The rear wall of a steel battery tray closes the end of a folded trough and lets air in. Heights are from the tray's underside, widths from its middle.
- Trough: 726 mm wide and 370 mm high outside, 5 mm thick, with an outer bend radius of 11 mm.
- The tray holds 24 lead-acid cells; filled, it weighs 730 kg. The last cells stand 29 mm from this wall; a 3 mm partition behind them, from 5 to 155 mm high, leaves 25.5 mm.
- EN 62485-3 calls for 150 cm² of inlet here. The gas leaves high at the other end.
- A guide plate, 10 mm thick, is welded across the outside at 11 to 21 mm. It meets the stops when the tray is pushed home.
- Two lifting eyes are welded on at ±300 mm, from 261 to 325 mm high, with 1.8 kN each.
- A rubber seal, 40 mm high and 6 mm thick, is glued inside along the top.
- One per cart, 40 carts a year.

The outline follows the trough, 726 x 370 mm with 11 mm corners, so one weld runs round the joint. The wall is 5 mm S235 like the trough, which welds without burning through and carries the eyes.

Air should sweep the cells' tops, so it comes in low here, rises in the gap behind the last row and crosses to the high outlet. The gap is tightest at the seal: 23 mm, over the 704 mm between the 6 mm liners on the trough's sides, leaves 162 cm². The inlet is one slot, 540 x 30 mm, which gives about 161 cm².

The slot's height is a matter of what surrounds it. Centred 53 mm up, it spans 38 to 68 mm: above the guide plate and its weld, and far below the lifting eyes. To each side 93 mm of full plate remains, which ties the strip that takes the push of the stops to the rest of the wall. The ends of the slot are rounded to 8 mm.

Outline and slot are one laser cut, with no folding.

The model, in CadQuery:

```python
"""Tray back.

The origin is the middle of its outer face, with y up and z toward the cells; the tray's underside lies at y = -185.
The constants that end in _Z are heights above the floor.
"""

import cadquery as cq

CRADLE_T = 8
CRADLE_Z = 58
ROLLER_H = 26
BOX_W = 726
BOX_T = 5
BOX_R = 6
BOX_H = 370
RUNNER_Z = CRADLE_Z + CRADLE_T
BOX_Z = RUNNER_Z + ROLLER_H
BOX_INLET, BOX_INLET_Z = (540, 30), 145  # width and height of the air inlet, and the height of its middle

inlet = (
    cq.Workplane("XY")
    .center(0, BOX_INLET_Z - BOX_Z - BOX_H / 2)
    .rect(*BOX_INLET)
    .extrude(BOX_T)
    .edges("|Z")
    .fillet(8)
)

back = (
    cq.Workplane("XY")
    .rect(BOX_W, BOX_H)
    .extrude(BOX_T)
    .edges("|Z")
    .fillet(BOX_R + BOX_T)
    .cut(inlet)  # air enters here, rises behind the last row and sweeps the cells' tops
)

result = back
```
